We need the hand grip for the lever that latches a microscope's chamber door. The lever is a round steel rod, 7.03 mm in diameter, and its last 13 mm are yours to hold on to. The grip must stay on for good without a loose fastener. An operator pulls it sideways with two or three fingers, with up to 50 N at its outer end, several times a day. It works in room air, is handled with gloves or bare hands, and sits beside painted and chromed pieces. Nothing stands near the lever's end, so length and thickness are up to you. We build 30 doors a year, with one grip each.

Fingers should find this grip by feel and not slide off it, so it widens outward from 10 to 16 mm over 43 mm. A 2 mm bevel takes the edge off the end, and the whole grip is 45 mm long.

It is turned from mild steel bar in one clamping, which suits 30 a year, and can be chromed like its neighbours. A 7 mm bore takes the 7.03 mm rod as a press fit, so no screw can work loose. The bore is 14 mm deep for 13 mm of rod; the spare millimetre lets the rod go fully home. At the mouth the wall is (10 - 7) / 2 = 1.5 mm, and it thickens from there with the taper.

The model, in FreeCAD:

```python
"""Latch grip."""

import FreeCAD as App
import Part
from FreeCAD import Vector

LEVER_D = 7
GRIP = (10, 16, 45)
LEVER_SEAT = 13

small, large, length = GRIP
body = Part.makeCone(small / 2, large / 2, length - 2)
rim = Part.makeCone(large / 2, (large - 4) / 2, 2, Vector(0, 0, length - 2))
bore = Part.makeCylinder(LEVER_D / 2, LEVER_SEAT + 1)
grip = body.fuse(rim).removeSplitter().cut(bore)

result = grip
Part.show(result)
```
